Two small servo motors in a robot's forearm each drive a wrist axis by toothed belt. This is the pulley on the motor's shaft; at two per robot we need 600 a year.

Measure outward along the shaft from the motor's flange face. The shaft is 14 mm in diameter and ends at 25 mm. Its key is 5 mm wide and 15 mm long with round ends, and stands 2 mm out of the shaft. A mounting plate fills the first 4 mm, and a cover's inside begins at 28 mm.

The belt is HTD 5M, 9 mm wide, with its middle at 19.5 mm. The driven pulley has 24 teeth, and the ratio is 1:1. That pulley guides the belt only on the side toward the motor.

The motor gives 1.27 N m rated and, as limited by its controller, 1.5 N m at peak, reverses constantly and reaches 4,750 rpm. The space is dry and closed. The pulley must come off for service.

The ratio fixes 24 teeth, which makes 37.06 mm over the tips. The toothed part is 10.5 mm wide for the 9 mm belt. Since the driven pulley guides the belt on the motor's side, this one needs a rim only on the outer side: 1.5 mm thick and 3 mm high. 

A hub of 26 mm diameter and 8 mm length points toward the motor. An M4 set screw in it, opposite the keyway, stays clear of the belt. The whole pulley is 20 mm long and lies between 6 and 26 mm from the flange, inside the free space.

Peak torque puts 1.5 / 0.007 = 214 N on the key. Its straight 10 mm, 2 mm high, bear it at 11 MPa, which aluminium 6061-T6 takes easily. Aluminium also keeps the inertia low for constant reversing.

The blank is turned from bar, the tooth gaps are milled to form and the keyway is broached.

The model, in build123d:

```python
"""Wrist motor pulley. z = 0 is where rim and teeth meet, 24.5 from the motor's flange face; +z points toward the motor."""

import math
from typing import NamedTuple
from build123d import *

LEAD = 0.5  # chamfer on turned edges where no other is given; this pulley has 0.3
CENTRE = ((0, 0),)  # one hole, on a face's origin
PITCH = {3: 0.5, 4: 0.7, 5: 0.8, 6: 1, 8: 1.25, 10: 1.5, 12: 1.75}
FINE_PITCH = 1  # of fine threads; this pulley has none
WAYS = {"+X": ((1, 0, 0), (0, 1, 0)), "-X": ((-1, 0, 0), (0, -1, 0)), "+Y": ((0, 1, 0), (-1, 0, 0)),
        "-Y": ((0, -1, 0), (1, 0, 0)), "+Z": ((0, 0, 1), (1, 0, 0)), "-Z": ((0, 0, -1), (1, 0, 0))}


def facing(way, x=0, y=0, z=0):
    """The plane through a point that looks along an axis."""
    return Plane((x, y, z), x_dir=WAYS[way][1], z_dir=WAYS[way][0])


def polar(radius, angle):
    return radius * math.cos(math.radians(angle)), radius * math.sin(math.radians(angle))


def ring(pcd, count, start=0):
    return tuple(polar(pcd / 2, start + 360 * k / count) for k in range(count))


def corners(width, height):
    return tuple((sx * width / 2, sy * height / 2) for sx, sy in ((1, 1), (-1, 1), (-1, -1), (1, -1)))


class Holes(NamedTuple):
    """Like holes in one face, which looks out of the metal."""
    face: Plane
    spots: tuple
    d: float
    depth: float
    tapped: bool = False
    through: bool = True
    sink: tuple = ()  # counterbore: diameter, depth
    reamed: bool = False
    fine: bool = False

    @property
    def pitch(self):
        return FINE_PITCH if self.fine else PITCH[self.d] if self.tapped else 0

    @property
    def drill_d(self):
        return round((self.d - self.pitch) * 10 + 0.01) / 10 if self.tapped else self.d

    @property
    def drill_depth(self):
        return self.depth if self.through else self.depth + 3 * self.pitch

    def places(self, lift=0):
        return [self.face.location * Pos(x, y, lift) for x, y in self.spots]


def tapped(face, spots, m, depth, through=False):
    return Holes(face, spots, m, depth, True, through)


def radial_face(axis, radius, angle):
    """A plane that looks outward, 1 clear of a cylinder about another plane's normal."""
    return Plane(axis.location * Rot(0, 0, angle) * Pos(radius + 1, 0, 0) * Rot(0, 90, 0))


class Turned(NamedTuple):
    """A round piece along z: steps of (diameter, z where the step ends), outside and in the bore."""
    outside: tuple
    bore: tuple = ()
    start: float = 0
    edge: float = LEAD

    def line(self, steps, side):
        """(r, z) along the steps, every outer corner chamfered. side is 1 outside and -1 in the bore."""
        points, z = [], self.start
        for k, (d, end) in enumerate(steps):
            r = d / 2
            rises = [side * (d - steps[j][0]) / 2 if 0 <= j < len(steps) else math.inf for j in (k - 1, k + 1)]
            first, last = (min(self.edge, rise / 2, (end - z) / 4) if rise > 0 and d else 0 for rise in rises)
            points += [(r - side * first, z), (r, z + first)] if first else [(r, z)]
            points += [(r, end - last), (r - side * last, end)] if last else [(r, end)]
            z = end
        return points

    @property
    def section(self):
        return self.line(self.outside, 1) + self.line(self.bore or ((0, self.outside[-1][1]),), -1)[::-1]


def outline(plane, points, radius=0):
    """A polygon on a plane, its corners rounded."""
    with BuildSketch(plane) as sketch:
        with BuildLine():
            Polyline(*points, close=True)
        make_face()
        if radius:
            fillet(sketch.vertices(), radius)
    return sketch.sketch


def panel(plane, width, height, radius=0):
    return outline(plane, corners(width, height), radius)


def spun(section, plane=Plane.XY):
    """A section of (r, z), revolved about a plane's normal."""
    with BuildPart() as part:
        revolve(outline(Plane.XZ, section), Axis.Z)
    return part.part.moved(plane.location)


def raise_from(plane, sketch, height, mode=Mode.ADD, taper=0):
    """Extrudes a sketch along its plane's normal."""
    extrude(sketch, height, dir=plane.z_dir, mode=mode, taper=taper)


def pad(plane, width, length, height, radius=0, mode=Mode.ADD):
    raise_from(plane, panel(plane, width, length, radius), height, mode)


def block(xs, ys, zs, radius=0, along="+Z", mode=Mode.ADD):
    """A box between pairs of coordinates, its edges along one axis rounded."""
    spans = dict(X=xs, Y=ys, Z=zs)
    centre = [min(v) if axis == along[1] else sum(v) / 2 for axis, v in spans.items()]
    across = [abs(v[1] - v[0]) for axis, v in spans.items() if axis != along[1]]
    pad(facing(along, *centre), *across, max(spans[along[1]]) - min(spans[along[1]]), radius, mode)


def drill(*sets):
    for holes in sets:
        r, core = holes.d / 2, holes.drill_d / 2
        section = [(0, 0), (r, 0)]
        if holes.sink:
            section = [(0, 0), (holes.sink[0] / 2, 0), (holes.sink[0] / 2, -holes.sink[1]), (r, -holes.sink[1])]
        section.append((r, -holes.depth))
        if holes.tapped and not holes.through:
            section += [(core, -holes.depth), (core, -holes.drill_depth)]
        point = 0 if holes.through else core / math.tan(math.radians(59))
        cutter = spun(section + [(0, -holes.drill_depth - point)])
        with Locations(*holes.places()):
            add(cutter, mode=Mode.SUBTRACT)


KEYS = {10: (3, 3, 1.8, 1.4), 14: (5, 5, 3, 2.3), 19: (6, 6, 3.5, 2.8), 22: (6, 6, 3.5, 2.8), 45: (6, 4, 2.5, 1.6)}


def keyway(shaft_d, start, end):
    width, _, _, depth = KEYS[shaft_d]
    block((0, shaft_d / 2 + depth), (-width / 2, width / 2), (start, end), mode=Mode.SUBTRACT)


class Motor(NamedTuple):
    """An AC servo motor: flange on z = 0, shaft toward -z, sockets toward +x."""
    name: str
    side: float
    corner: float
    pilot_d: float
    pilot: float
    pcd: float
    screw: int
    flange: float
    length: float
    cap_d: float
    cap: float
    shaft_d: int
    shaft: float
    socket: float
    grams: float

    @property
    def spots(self):
        return ring(self.pcd, 4, 45)

    @property
    def brake_z(self):
        return round(0.75 * self.length)

    @property
    def key_z(self):
        return -0.62 * self.shaft

    @property
    def power_socket(self):
        return self.side / 2 + self.socket, 0, round(0.6 * self.length)

    @property
    def encoder_socket(self):
        return self.side / 2 + self.socket, 0, self.length + self.cap / 2


SERVO = "3000 rpm rated, 23-bit multi-turn encoder, thermal protector, 24 V holding brake"
WRIST_MOTOR = Motor(f"servo motor 60 flange 400 V 400 W 1.27 Nm, 6000 rpm at most, {SERVO} 1.5 Nm", 60, 3, 50, 3, 70, 4, 6, 102, 52, 18, 14, 25, 4, 1600)
BELT_PITCH = 5
BELT_LINE = 0.57
RIM = 3
RIM_WIDTH = 1.5
GAP_R, GAP_DEPTH, GAP_FLARE, TIP_R = 1.6, 2.16, 6, 0.48  # the HTD 5M pulley groove


class Pulley(NamedTuple):
    """A toothed pulley: teeth from z = 0 to width, a rim below them, and a hub below the rim or above the teeth."""
    teeth: int
    width: float
    bore: float
    hub: tuple  # diameter, length; a negative length lies below
    recess: float = 0  # for the circlip that holds it, if no set screw does

    @property
    def d(self):
        return round(self.teeth * BELT_PITCH / math.pi - 2 * BELT_LINE, 2)

    @property
    def blank(self):
        steps, start = ((self.d + 2 * RIM, 0), (self.d, self.width)), -RIM_WIDTH
        if self.hub[1] < 0:
            steps, start = ((self.hub[0], start), *steps), start + self.hub[1]
        else:
            steps = (*steps, (self.hub[0], self.width + self.hub[1]))
        top = steps[-1][1]
        return Turned(steps, ((self.bore, top - self.recess), (self.bore + 9, top)) if self.recess else ((self.bore, top),), start, 0.3)

    @property
    def threads(self):
        """The set screw in the hub, across from the keyway."""
        angles = () if self.recess else (180,)
        middle = facing("+Z", z=self.hub[1] / 2 + (self.width if self.hub[1] > 0 else -RIM_WIDTH))
        return [tapped(radial_face(middle, self.hub[0] / 2, angle), CENTRE, 4, (self.hub[0] - self.bore) / 2 + 2, True) for angle in angles]

    def flank(self, inset=0):
        """One side of the groove on +x, or a path beside it: where the tip's radius leaves the rim, and the two ends of the flank."""
        along, across = Vector(*polar(1, GAP_FLARE)), Vector(*polar(1, GAP_FLARE + 90))
        floor = Vector(self.d / 2 - GAP_DEPTH + GAP_R, 0)
        beside = floor + across * (GAP_R + TIP_R)
        tip = beside + along * (math.sqrt((self.d / 2 - TIP_R) ** 2 - beside.dot(across) ** 2) - beside.dot(along))
        return [(p.X, p.Y) for p in (tip + tip.normalized() * (TIP_R + inset), tip - across * (TIP_R + inset), floor + across * (GAP_R - inset))]


WRIST_TEETH = 24
WRIST_BELT_WIDTH = 9
WRIST_MOTOR_PULLEY = Pulley(WRIST_TEETH, WRIST_BELT_WIDTH + 1.5, WRIST_MOTOR.shaft_d, (26, 8))


def pulley_groove(pulley):
    """A round floor, flared flanks and rounded tips."""
    rim, head, foot = pulley.flank()
    mirrored = [(x, -y) for x, y in (rim, head, foot)]
    with BuildSketch() as groove:
        with BuildLine():
            RadiusArc(rim, head, TIP_R)
            Line(head, foot)
            ThreePointArc(foot, (pulley.d / 2 - GAP_DEPTH, 0), mirrored[2])
            Line(mirrored[2], mirrored[1])
            RadiusArc(mirrored[1], mirrored[0], TIP_R)
            Polyline(mirrored[0], (pulley.d / 2 + 1, -rim[1]), (pulley.d / 2 + 1, rim[1]), rim)
        make_face()
    return groove.sketch


pulley = WRIST_MOTOR_PULLEY

groove = pulley_groove(pulley)
with BuildPart() as wheel:
    revolve(outline(Plane.XZ, pulley.blank.section), Axis.Z)
    with BuildSketch() as grooves:
        with PolarLocations(0, pulley.teeth):
            add(groove)
    extrude(grooves.sketch, pulley.width, dir=(0, 0, 1), mode=Mode.SUBTRACT)
    keyway(pulley.bore, pulley.blank.start, pulley.blank.outside[-1][1])
    drill(*pulley.threads)

result = wheel.part
```
